We need a folding blade for a spraying drone's two-bladed rotor that turns clockwise seen from above. The blade swings on a fixed steel bush, 12 mm outside, 42 mm from the rotor's axis. Between the hub's pad and the clamp there are 13 mm, shared with two plastic washers of 28 × 0.5 and a spring washer that is 1.2 high when pressed. The next rotor limits the tip to 700 mm from the rotor's axis. At 2,100 rpm each blade should lift about 110 N, and it must stay stable in twist. It meets sun, grit and pesticide, and owners replace it after knocks. Eight per drone make 320,000 a year, spares not counted.

The blade is a wear part with a twisted shape, so it is moulded in PA6-GF30, gated at the root so that the fibres run outward, and parted along its twisted edges.

The eye is 10.8 thick, which with the washers fills the clamp's gap. Ring-shaped pockets keep it from being a solid lump. With a blade of about 0.2 kg, its mass centred 0.3 m out, the pull at 2,100 rpm is 0.2 × 220² × 0.3 = 2.9 kN. The eye's narrowest section has about 147 mm², so it bears 20 MPa.

The chord is widest, 86 mm, at 165 from the pivot. Pitch falls from 17 degrees there to 7 at the tip, which reaches 686 mm. The section is full near the nose and thin at the tail. That brings the mass forward, against flutter, but only to about 0.4 of the chord from the nose, while the lift acts at about a quarter. So stability in twist is not yet shown. The tip rises 12 mm, so the pull offsets part of the lift's bending.

I estimate 105 N at 2,100 rpm, slightly short. Lift and bending at the neck are to be tested, and so is flutter, on a guarded stand to above 2,100 rpm, before the blade flies.

CAD program (CadQuery, mm):

```python
"""Blade CW. The origin is on the bush's axis, at half the eye's thickness; x runs outward and z up. The rotor's axis is at x = -42."""

from math import radians, sqrt, tan
import cadquery as cq

ROTOR_D = 1372
BLADE_PIVOT = 42


def tangent(angle):
    return tan(radians(angle))


def spun(profile):
    """A profile (radius, z) revolved about z."""
    return cq.Workplane("XZ").polyline(profile).close().revolve(360, (0, 0, 0), (0, 1, 0))


BLADE_WASHER = (28, 12.3, 0.5)
BLADE_T = 10.8
BLADE_BUSH = (12, 8.2, 13)
BLADE = [(6, 11.5, -11.5, 0, 6.2, 5.6, 0), (30, 14, -15, 0, 6.2, 5.6, 0), (62, 17, -24, 5, 6.2, 5.4, 0), (105, 23, -44, 16, 6.2, 4.4, 0), (165, 27, -59, 17, 6.2, 3, 1), (245, 27, -58, 14, 6.2, 1.6, 2),
         (340, 24, -49, 12, 6.2, 1, 4), (445, 19, -39, 10, 5.6, 0.9, 6), (500, 16, -33, 9, 4.9, 0.9, 7.5), (550, 13, -28, 8, 4.2, 0.9, 9), (600, 9, -24, 7.5, 3.4, 0.9, 10.5),
         (ROTOR_D / 2 - BLADE_PIVOT, 4, -20, 7, 2.6, 0.9, 12)]
EYE_D = 33
AEROFOIL = [(0, 0), (0.04, 0.68), (0.12, 0.96), (0.25, 1), (0.46, 0.64), (0.74, 0.15), (1, 0)]


def blade_line(station, share, hand):
    """Points along the chord: share 1 on the back, -1 on the face, 0 between them."""
    x, lead, trail, pitch, thick, edge, rise = station
    camber = pitch / 400 * (lead - trail)
    chord = [(lead + (trail - lead) * t, camber * 4 * t * (1 - t), edge + (thick - edge) * f) for t, f in AEROFOIL]
    return [cq.Vector(x, hand * y, rise + y * tangent(pitch) + arch + share * t / 2) for y, arch, t in chord]


def blade_edge(back, face, way):
    middle = (back + face) * 0.5 + cq.Vector(0, way * 0.3 * (back - face).Length, 0)
    return cq.Edge.makeThreePointArc(back, middle, face)


def chord_curve(points):
    return cq.Edge.makeSpline(points, parameters=[sqrt(t) for t, _ in AEROFOIL])


hand = -1

sections = []
for station in BLADE:
    back, face = blade_line(station, 1, hand), blade_line(station, -1, hand)
    sections.append(cq.Wire.assembleEdges([chord_curve(back), blade_edge(back[-1], face[-1], -hand), chord_curve(face), blade_edge(back[0], face[0], hand)]))
made = cq.Workplane(obj=cq.Solid.makeLoft(sections))

r, rim = EYE_D / 2, BLADE_WASHER[0] / 2
eye = spun([(0, -BLADE_T / 2), (rim, -BLADE_T / 2), (r - 0.1, -2.9), (r, 0), (r - 0.1, 2.9), (rim, BLADE_T / 2), (0, BLADE_T / 2)])  # it flares into the neck
eye = eye.cut(cq.Workplane("YZ", origin=(0.1 - r, 0, 0)).rect(EYE_D, EYE_D).extrude(-r))  # where the gate is cut off

made = made.union(eye)
made = made.cut(cq.Workplane("XY").circle((BLADE_BUSH[0] + 0.2) / 2).extrude(BLADE_T, both=True))
for way in (1, -1):
    made = made.cut(spun([(8.8, way * BLADE_T / 2), (9, way * 1.6), (12.8, way * 1.6), (13, way * BLADE_T / 2)]))

result = made
```
